A delivery robot's two wheel carriers slide up and down independently on soft springs, and the body leans too easily. Design the bar that links them.

Datum: the robot's vertical axis at floor level, x across, y forward. Each carrier has a blind seat for a plain bush, opening inward at x = ±124, y = 0, 110 mm up. The bush is 15 long and the seat 19 deep. Two slotted guides, 12 thick, stand at x = ±72. They hold the bar at 110 mm height and y = -95, and let it turn and slide in y. Bushes and slots can be had for bars of 8 to 12 mm.

The carriers move 15 up and 18 down. The bar must resist with 25 to 40 N for each millimetre of height difference, and survive 300 N at each end. A battery fills x = ±75, y = ±65. We need 2,000 a year.

The stiffness band settles the diameter. A U-shaped bar has a cross part that twists and two 95 mm arms that reach the carriers' axis, with short pins turned outward into the bushes. At 10 mm, twist alone gives 43 N/mm over the 204 mm cross part. Bending of arms and pins brings that to about 30. Stiffness goes with the fourth power of diameter, so 8 mm would give 12 and 12 mm about 62.

At 300 N the arm's root sees 300 x 95 = 28.5 N m, or 290 MPa. Mild steel would yield, so the bar is quenched and tempered 42CrMo4, bought as ground rod that already suits the bushes. It is bent cold in one plane, with four bends of 20 mm centre-line radius, checked for cracks and blackened.

The tips reach x = ±142, 1 mm short of the bottom of the seats, and are chamfered 0.5 mm to enter the bushes. The cross part passes 25 mm behind the battery.

CAD program (FreeCAD, mm):

```python
"""Anti-roll bar. z = 0 is the bar's centre line, 110 above the floor; x and y are the robot's."""

import math

import FreeCAD as App
import Part
from FreeCAD import Vector

POST_CHAMFER = 0.5
CARRIER_X = 140
CARRIER_W = 32
BAR_D = 10
BAR_X = 102
BAR_ARM = 95
BAR_BEND = 20
BAR_DRILL = 19
BAR_SEAT_X = CARRIER_X - CARRIER_W / 2
BAR_TIP_X = BAR_SEAT_X + BAR_DRILL - 1

half = [(BAR_TIP_X, 0), (BAR_X, 0), (BAR_X, -BAR_ARM)]
points = [Vector(x, y, 0) for x, y in half + [(-x, y) for x, y in half[::-1]]]

edges = []
start = points[0]
for before, corner, after in zip(points, points[1:], points[2:]):
    to_before = (before - corner).normalize() * BAR_BEND
    to_after = (after - corner).normalize() * BAR_BEND
    bend_start = corner + to_before
    bend_mid = corner + (to_before + to_after) * (1 - math.sqrt(0.5))
    bend_end = corner + to_after
    edges.append(Part.LineSegment(start, bend_start).toShape())
    edges.append(Part.Arc(bend_start, bend_mid, bend_end).toShape())
    start = bend_end
edges.append(Part.LineSegment(start, points[-1]).toShape())
path = Part.Wire(edges)

profile = Part.Wire([Part.makeCircle(BAR_D / 2, points[0], Vector(1, 0, 0))])
bar = path.makePipeShell([profile], True, False)
tips = [e for e in bar.Edges if abs(abs(e.CenterOfMass.x) - BAR_TIP_X) < 1e-3]
bar = bar.makeChamfer(POST_CHAMFER, tips)

result = bar
Part.show(result)
```
